At a robot's shoulder, the arm's bar and a large chain sprocket turn together on a 10 mm shaft. The motor side needs closing off, so that fingers and loose leads can't get in between bar and chain.

From the arm's middle plane outward: the bar ends at 5 mm, 0.8 mm washers lie on it, and a fixed stud's end face is at 10.3 mm, 49 mm from the shaft, so your part sweeps past it. Two M4 bolts, 26 mm either side of the shaft along the bar, clamp the whole stack, with a steel bar outermost. The chain's outside is 75 mm from the shaft. A fixed pivot 10 mm across stands 91.4 mm from it.

Keep it light, as it sits high on a robot that can tip. It turns through 137 degrees, indoors. One a year.

A plain disc covers the chain where it lies on its wheel, in every position of the arm. At 168 mm across it overlaps the chain by 9 mm all round and still passes the fixed pivot with 2.4 mm to spare.

The space runs from 5.8 to 10.3 mm, so a 4 mm sheet leaves 0.5 mm to the stud. That calls for something flat that doesn't yield under the bolts. Phenolic laminate does both, and at about 0.12 kg it weighs half as much as aluminium. It is routed from sheet, with all holes made in the same setting.

The bore is 10.1 mm, so the disc slips over the 10 mm shaft and is centred by it. The two bolt holes are plain 4.5 mm clearance holes, because the steel bar covers this face and a countersink would only take away clamped area.

The model, in FreeCAD:

```python
"""Shoulder back disc. z = 0 is its outer face, 9.8 mm from the arm's middle plane; z points in toward the bar, and x runs along it."""

import FreeCAD as App
import Part
from FreeCAD import Vector

CLEAR = {2: 2.4, 3: 3.4, 4: 4.5, 5: 5.5}
SHOULDER_DISC = 168
DISC_T = 4
DISC_BOLT_R = 26
JOINT_SEAT = 10

diameter = SHOULDER_DISC

flange = Part.makeCylinder(diameter / 2, DISC_T)
holes = [Part.makeCylinder(JOINT_SEAT / 2 + 0.05, DISC_T + 2, Vector(0, 0, -1))]
for x in (-DISC_BOLT_R, DISC_BOLT_R):
    holes.append(Part.makeCylinder(CLEAR[4] / 2, DISC_T + 2, Vector(x, 0, -1)))
flange = flange.cut(holes)

result = flange
Part.show(result)
```
